This part joins the foot of a pond light to its tilting head. It works under water and in sun. Take the foot's top face as zero, on the swivel axis.

Below: the foot has a 35 mm round face and a bore of 10.2 mm, widening to 10.4 mm, 11 mm deep. A 4.2 mm tapping screw and a washer hold your part from underneath. The washer must seat 13.5 mm below zero. An O-ring of 10 mm bore and 3 mm cord goes round your part there, squeezed to 2.5 mm between the bore's lower end and the washer, and brakes the swivel.

Above: the head's lug is 7.6 mm thick and turns on an M4 bolt 26 mm above zero. The lug is gripped on a ring 14 to 18 mm across. The bolt's grips, 22 mm across, bear on outside faces 14 mm apart. One grip has a 6.48 mm square key, 2.8 mm long with 1 mm corners, to be pressed in.

Tightening pulls with 270 N, and the joint must hold 0.3 N m. With the beam upright, the lug's lower edge is 16 mm above zero, 10 to 13 mm off the axis; stop it there. Yearly need: 50,000.

The cheeks must bend enough to grip the lug, yet stay stiff and true in water. PBT with 30% glass does both. The tool opens along the swivel axis, with side pins for the two pivot holes.

The slot is 7.9 mm wide at the pivot, 0.15 mm clear of the lug a side, and each cheek is 3 mm thick there. Scoops of 27 mm diameter make room for the 22 mm grips. One cheek has a 4.4 mm round hole and the other a 6.4 mm square one, 0.08 mm under the key for a press fit.

The collar is hollow, with walls of about 2.4 mm and four ribs to the spigot, so no thick lump shrinks. The spigot is 10 mm across, tapering to 9.8 mm at its end, which is 2.3 times the screw. It has a 3.6 mm pilot with a wider lead-in. Its end sets the washer's height, so the screw can be tight while the joint turns.

A small block in the slot, 15.8 mm above zero, stops the lug.

The model, in FreeCAD:

```python
"""Fork. Heights are from the ground under the foot, whose top face (the brief's zero) is at z = 36."""

import FreeCAD as App
import Part
from FreeCAD import Vector
from math import pi, radians, tan

WALL = 2.5
BLEND = 0.8
DRAFT = 1
LEAST_DRAFT = 0.55
BASE_R = 78
BOSS_TOP = 36
SLEEVE_END = 25
WEB = 1.5
BRAKE_GAP = 2.5
COLLAR_R, COLLAR_TOP, STEP_W, STEP_H, STEPS = 16.6, 45.8, 0.6, 0.4, 3
FORK_R, FORK_H, SLOT_W, CHEEK_X, SCOOP_R = 14.2, 26, 7.9, 7, 13.5
PIVOT_Z = 62
SPIGOT_D, SPIGOT_PILOT, SPIGOT_LEAD, CEILING = 10, 3.6, (4.4, 2), 44.8
POCKET_D, POCKET_H, POCKET_PITCH = 3, 4.5, (14.2, 17)  # core out the cheeks' roots
STOP_W, STOP_Y, STOP_TOP = 3, (10, 13), 51.8  # stops the beam upright
SPIGOT_END, SLOT_FLOOR = SLEEVE_END - BRAKE_GAP, COLLAR_TOP + STEPS * STEP_H
BOLT_HOLE = 4.4
KEY_HOLE = 6.4
KEY_R = 1

ORIGIN, X, Z = Vector(0, 0, 0), Vector(1, 0, 0), Vector(0, 0, 1)


def section(*points):
    """A half section of (radius, z) points, revolved about z."""
    outline = Part.makePolygon([Vector(r, 0, z) for r, z in points + points[:1]])
    return Part.Face(outline).revolve(ORIGIN, Z, 360)


def lean(height, angle=DRAFT):
    return height * tan(radians(angle))


def drafted_block(length, width, height):
    """A block standing on the origin, length by width at its root, drafted on all four sides."""
    x, y, d = length / 2, width / 2, lean(height)
    wedge = Part.makeWedge(-x, 0, -y, -y + d, -x + d, x, height, y, y - d, x - d)
    return wedge.rotated(ORIGIN, X, 90)


def pilot(d, depth):
    """A drafted core pin, d across at its root on the spigot's end."""
    return Part.makeCone(d / 2, d / 2 - lean(depth, LEAST_DRAFT), depth, Vector(0, 0, SPIGOT_END))


def scoop():
    """The room for the knob, on the +x side of the fork."""
    return Part.makeCone(SCOOP_R, SCOOP_R + lean(BASE_R / 2), BASE_R / 2, Vector(CHEEK_X, 0, PIVOT_Z), X)


centre = Vector(0, 0, COLLAR_TOP)
rim = Vector(0, FORK_R, COLLAR_TOP)
tip = Vector(0, 0, COLLAR_TOP + FORK_H)
profile = Part.Wire(
    [
        Part.Ellipse(tip, rim, centre).toShape(0, pi / 2),
        Part.makeLine(rim, centre),
        Part.makeLine(centre, tip),
    ]
)
fork = Part.Face(profile).revolve(ORIGIN, Z, 360)
slot_top = SLOT_FLOOR + FORK_H
floor_x = SLOT_W / 2 - lean(PIVOT_Z - SLOT_FLOOR, LEAST_DRAFT)
top_x = floor_x + lean(FORK_H, LEAST_DRAFT)
slot_outline = Part.makePolygon(
    [
        Vector(-floor_x, -COLLAR_R, SLOT_FLOOR),
        Vector(floor_x, -COLLAR_R, SLOT_FLOOR),
        Vector(top_x, -COLLAR_R, slot_top),
        Vector(-top_x, -COLLAR_R, slot_top),
        Vector(-floor_x, -COLLAR_R, SLOT_FLOOR),
    ]
)
slot = Part.Face(slot_outline).extrude(Vector(0, 2 * COLLAR_R, 0))
fork = fork.cut(slot).cut(scoop()).cut(scoop().mirror(ORIGIN, X))

# Stepped collar and tilt stop
collar = Part.makeCone(COLLAR_R + 0.1, COLLAR_R - 0.1, COLLAR_TOP - BOSS_TOP, Vector(0, 0, BOSS_TOP))
fork = fork.fuse(collar)
for step in range(1, STEPS + 1):
    fork = fork.fuse(Part.makeCylinder(COLLAR_R - step * STEP_W, step * STEP_H, centre))
stop_h = STOP_TOP - SLOT_FLOOR
stop = drafted_block(STOP_W + 2 * lean(stop_h), STOP_Y[1] - STOP_Y[0] + 2 * lean(stop_h), stop_h)
fork = fork.fuse(stop.translated(Vector(0, sum(STOP_Y) / 2, SLOT_FLOOR)))
fork = fork.removeSplitter()

# Hollow underside with the spigot
inside, spigot = COLLAR_R - WALL, SPIGOT_D / 2
hollow = section((spigot, BOSS_TOP), (inside + 0.2, BOSS_TOP), (inside, CEILING), (spigot + 0.1, CEILING))
hollow = hollow.makeFillet(BLEND, [e for e in hollow.Edges if e.CenterOfMass.z > CEILING - 0.01])
fork = fork.cut(hollow)
fork = fork.fuse(Part.makeCone(spigot - 0.1, spigot, BOSS_TOP - SPIGOT_END, Vector(0, 0, SPIGOT_END)))
web = drafted_block(inside - spigot + 1, WEB, CEILING - BOSS_TOP - 1).rotated(ORIGIN, X, 180)
web = web.translated(Vector((spigot + inside) / 2, 0, CEILING))
fork = fork.multiFuse([web.rotated(ORIGIN, Z, angle) for angle in (0, 90, 180, 270)])
fork = fork.cut(pilot(SPIGOT_PILOT, CEILING - SPIGOT_END)).cut(pilot(*SPIGOT_LEAD))
pocket = Part.makeCone(POCKET_D / 2 + lean(POCKET_H, 3), POCKET_D / 2, POCKET_H)
for x in (-POCKET_PITCH[0] / 2, POCKET_PITCH[0] / 2):
    for y in (-POCKET_PITCH[1] / 2, POCKET_PITCH[1] / 2):
        fork = fork.cut(pocket.translated(Vector(x, y, CEILING)))

# Pivot holes: round on the knob's side, square on the other
fork = fork.cut(Part.makeCylinder(BOLT_HOLE / 2, CHEEK_X, Vector(0, 0, PIVOT_Z), X))
key = Part.makeBox(CHEEK_X, KEY_HOLE, KEY_HOLE, Vector(-CHEEK_X, -KEY_HOLE / 2, PIVOT_Z - KEY_HOLE / 2))
key = key.makeFillet(KEY_R, [e for e in key.Edges if e.BoundBox.XLength > CHEEK_X / 2])
fork = fork.cut(key)

result = fork.removeSplitter()
Part.show(result)
```
